This lid closes a robotic mower's chassis against a hose; 10,000 a year. Datum: ground under the rear axle's middle, x left, y rear, z up, in mm. The tub's 3 mm wall has outer corners (±68, −408), (±132, −361), (±132, 114). Its rim, at z 156, has 4 mm sponge cord to squeeze to 3, and bosses for 3.9 mm screws at (±35, −418.5), (±106, −393), (±142.5, −345/−268/−190/−116/−42/42), (±142, 98), (±85, 124.5), (0, 124.5). The main board below, 160 × 164 about y −16, has its top at z 158.6; its leads go up into a console. So does the cutting deck's lift, which is up to 112.6 mm wide, lies between y −217 and −50 and rises to z 222.5. The console stands at z 181 on screws at (±60.5, −292), (±73.5, −195), (±77.5, −85), (±77.5, 86) and 4 mm pins, 6 long, at (±77.5, −20). A sensor board hangs at z 148 from (±18, −362), (±82, −362). The floating bumper's nose, inside face at y −441, must stop after 10 mm; its tabs then reach (±126, −388). An M12 breather is needed.

The lid must press evenly on a soft cord, clear the board and carry the console. I mould it in PP-GF30, which is stiff and stands water, with 3 mm walls.

A flat flange takes the 21 screws. A spigot 7 mm deep, with 0.5 mm play inside the tub's wall, centres the lid and stiffens its edge over the cord. The middle rises as a dome to z 181, which leaves 19 mm above the board. Six ribs a side, 5 mm high, brace the flange beside the dome.

A long opening in the dome lets the leads and the deck's lift through. It is 118 mm wide where the lift is widest, which leaves 2.7 mm a side, so it mustn't be narrowed. The console's screws go into blind bosses, so water can't follow their threads inside. One pin has a round hole and the other a slot 1.6 mm longer than wide, which takes up shrinkage between them. A tongue at the nose reaches y −430.9 and ends the bumper's travel. Two round notches clear its tabs.

CAD program (build123d, mm):

```python
"""Chassis lid."""

import math
from build123d import *

WALL = 3                      # shell, chassis and covers
COVE = WALL / 2
PANEL_TABS = [(126, -398, 160), (154, -352, 174), (160, -236, 210)]                  # screw seats (x, y, z)
BUMP, NOSE_STOP = (-5.5, 10), (15, -430.9)                                           # the shell's travel, and the lid's tongue that ends it (half width, y)
CONSOLE_SCREWS = [(s * x, y) for x, y in ((60.5, -292), (73.5, -195), (77.5, -85), (77.5, 86)) for s in (1, -1)]
CONSOLE_PINS, CONSOLE_PIN = [(77.5, -20), (-77.5, -20)], (4, 6)                      # they find a blind hole and a blind slot in the lid (diameter, length)
PIN_PLAY, PIN_SLOT = 0.3, 1.6                                                        # the slot is so much longer than wide, toward the other pin
TUB = [(68, -408, 20), (132, -361, 30), (132, 114, 22)]
RIM_Z = 156
FLANGE_WIDE = 15.5
SPIGOT = (7, 0.5, 2.4)                                                               # the lid's rib inside the rim: depth, play, root
LID_SCREWS = [*((s * x, y) for x, y in ((35, -418.5), (106, -393), *((142.5, y) for y in (-345, -268, -190, -116, -42, 42)), (142, 98), (85, 124.5)) for s in (1, -1)), (0, 124.5)]
BOSS, FLANGE_NOTCHES = 8.2, [(s * PANEL_TABS[0][0], PANEL_TABS[0][1] + BUMP[1]) for s in (1, -1)]      # round a 3.9 screw; room for the panels' tabs in a bump
DOME, DOME_Z = [(66, -338, 25), (105, -290, 25), (113, 110, 15)], 181
HATCHWAY = [(40, -290, 10), (59, -200, 30), (60, 88, 10)]                            # opening from the chassis into the console
BREATHER = (-94, 40, DOME_Z)
SENSOR_BOARD_Y = -362
SENSOR_BOARD_Z = 148
SENSOR_SCREWS_X = (18, -18, 82, -82)


def whole(half):
    """A full outline from the corners (x, y, radius) of its left half."""
    return [*half, *((-x, *rest) for x, *rest in reversed(half) if x)]


def outline(corners, z=0.0, grow=0.0):
    """A closed wire through corners (x, y, radius), listed anticlockwise, moved outward by grow."""
    ends = []
    for a, b, c in zip([corners[-1], *corners], corners, [*corners[1:], corners[0]]):
        u, v = (Vector(b[0] - a[0], b[1] - a[1]).normalized(), Vector(c[0] - b[0], c[1] - b[1]).normalized())
        turn = math.atan2(u.cross(v).Z, u.dot(v))
        out = (Vector(u.Y, -u.X) + Vector(v.Y, -v.X)).normalized()
        tip = Vector(b[0], b[1], z) + out * (grow / math.cos(turn / 2))
        r = max(b[2] + math.copysign(1, turn) * grow, 0.3) if len(b) > 2 and b[2] else 0
        leg = r * math.tan(abs(turn) / 2)
        ends.append((tip - u * leg, tip - out * math.copysign(r / math.cos(turn / 2) - r, turn), tip + v * leg))
    edges = []
    for (start, middle, end), following in zip(ends, [*ends[1:], ends[0]]):
        if (end - start).length > 1e-6:
            edges.append(Edge.make_three_point_arc(start, middle, end))
        edges.append(Edge.make_line(end, following[0]))
    return Wire(edges)


def prism(corners, z0, z1, draft=1.0, grow=0.0, on=Plane.XY):
    """An extrusion of an outline from z0, where it has its size, to z1, leaning in by draft degrees."""
    lean = abs(z1 - z0) * math.tan(math.radians(draft))
    if not lean:
        return Solid.extrude(Face(outline(corners, z0, grow)), (0, 0, z1 - z0)).transform_shape(on.reverse_transform)
    return Solid.make_loft([outline(corners, z0, grow), outline(corners, z1, grow - lean)], True).transform_shape(on.reverse_transform)


def oblong(x, y, r=0):
    return [(x[0], y[0], r), (x[1], y[0], r), (x[1], y[1], r), (x[0], y[1], r)]


def peg(d, z0, z1, at=(0, 0), draft=0.0, on=Plane.XY):
    """A round boss or hole from z0, where it is d across, to z1, leaning in by draft degrees."""
    base = Plane(on.from_local_coords((*at, z0)), x_dir=on.x_dir, z_dir=on.z_dir * math.copysign(1, z1 - z0))
    high = abs(z1 - z0)
    return Solid.make_cone(d / 2, d / 2 - high * math.tan(math.radians(draft)), high, base) if draft else Solid.make_cylinder(d / 2, high, base)


def slot(long, wide, z0, z1, at, draft=0.0):
    """A slot or an oval boss along X, like a peg."""
    ends = [(z0, 0), (z1, 2 * abs(z1 - z0) * math.tan(math.radians(draft)))]
    arcs = lambda z, r, x: [Edge.make_three_point_arc((s * x, -s * r, z), (s * (x + r), 0, z), (s * x, s * r, z)) for s in (1, -1)]
    rims = [Wire([a, Edge.make_line(a @ 1, b @ 0), b, Edge.make_line(b @ 1, a @ 0)]) for a, b in (arcs(z, (wide - less) / 2, (long - wide) / 2) for z, less in ends)]
    return Solid.make_loft(rims, True).translate((*at, 0))


def turned(profile):
    """A solid of revolution about Z from its half section (r, z), or (r, z, radius) at a rounded corner."""
    return Solid.revolve(Face(outline(profile)).rotate(Axis.X, 90), 360, Axis.Z)


def bore(d, z, depth, at):
    """A cored hole from a boss's seat at z, upward or downward. A screw's pilot tapers all the way, an insert's seat past the first 9."""
    way, seat = math.copysign(1, depth), 9 * (d > 4)
    taper = (abs(depth) - seat) * math.tan(math.radians(0.55))
    end = [(d / 2, z + way * seat), (d / 2 - taper, z + depth)] if taper > 0.04 else [(d / 2, z + depth)]
    return turned([(0, z - way), (d / 2, z - way), *end, (0, z + depth)]).translate((*at, 0))


def rib(a, b, z0, z1, root=2.0):
    """A rib from a to b in plan, with its root at z0."""
    on = Plane((*a, 0), x_dir=(b[0] - a[0], b[1] - a[1], 0), z_dir=(0, 0, 1))
    return prism(oblong((0, math.dist(a, b)), (-root / 2, root / 2)), z0, z1, 0.6, on=on)


def level(shape, z):
    """The largest level face at a height."""
    return shape.faces().filter_by(Plane.XY).filter_by_position(Axis.Z, z - 0.01, z + 0.01).sort_by(SortBy.AREA)[-1]


top = RIM_Z + WALL
sensor_screws, (deep, play, root) = [(x, SENSOR_BOARD_Y) for x in SENSOR_SCREWS_X], SPIGOT
with BuildPart() as lid:
    add(prism(whole(TUB), RIM_Z, top, 1, FLANGE_WIDE))
    add(prism(oblong((-NOSE_STOP[0], NOSE_STOP[0]), (NOSE_STOP[1], TUB[0][1]), 4), RIM_Z, top))
    add(prism(whole(DOME), RIM_Z, DOME_Z, 3))
    fillet(lid.faces().sort_by(Axis.Z)[-1].edges(), 4)
    fillet(level(lid.part, top).inner_wires()[0].edges(), COVE)
    room = prism(whole(DOME), RIM_Z - 1, DOME_Z - WALL, 3, -WALL)
    add(room.fillet(1.5, room.faces().sort_by(Axis.Z)[-1].edges()), mode=Mode.SUBTRACT)
    add([rib((s * (108.5 + y / 50), y), (s * 135, y), top - 0.5, top + 5) for y in (-225, -160, -95, -25, 25, 85) for s in (1, -1)])
    # the spigot finds the tub's rim and stiffens the edge over the seal
    add(prism(whole(TUB), RIM_Z, RIM_Z - deep, 5, -WALL - play).cut(prism(whole(TUB), RIM_Z, RIM_Z - deep, -1, -WALL - play - root)))
    add([prism(whole(HATCHWAY), DOME_Z - WALL - 1, DOME_Z + 1), *(peg(20, RIM_Z - 1, top + 1, at) for at in FLANGE_NOTCHES)], mode=Mode.SUBTRACT)
    add([peg(BOSS, DOME_Z - 1, DOME_Z - 13, at, 1) for at in CONSOLE_SCREWS])
    add([peg(BOSS, DOME_Z - 1, DOME_Z - 9, CONSOLE_PINS[0], 1), slot(BOSS + PIN_SLOT, BOSS, DOME_Z - 1, DOME_Z - 9, CONSOLE_PINS[1], 1)])
    add([peg(6, SENSOR_BOARD_Z, RIM_Z + 1, at, -1) for at in sensor_screws])
    seat, floor = CONSOLE_PIN[0] + PIN_PLAY, DOME_Z - CONSOLE_PIN[1] - 1
    add([peg(seat, DOME_Z, floor, CONSOLE_PINS[0], 0.6), slot(seat + PIN_SLOT, seat, DOME_Z, floor, CONSOLE_PINS[1], 0.6)], mode=Mode.SUBTRACT)
    add([bore(3.2, DOME_Z, -11, at) for at in CONSOLE_SCREWS] + [bore(2.3, SENSOR_BOARD_Z, 8.8, at) for at in sensor_screws], mode=Mode.SUBTRACT)
    with Locations([(x, y, top) for x, y in LID_SCREWS]):
        Hole(2.2, WALL + 1)
    with Locations(BREATHER):
        Hole(6.1, WALL + 0.5)

result = lid.part
```
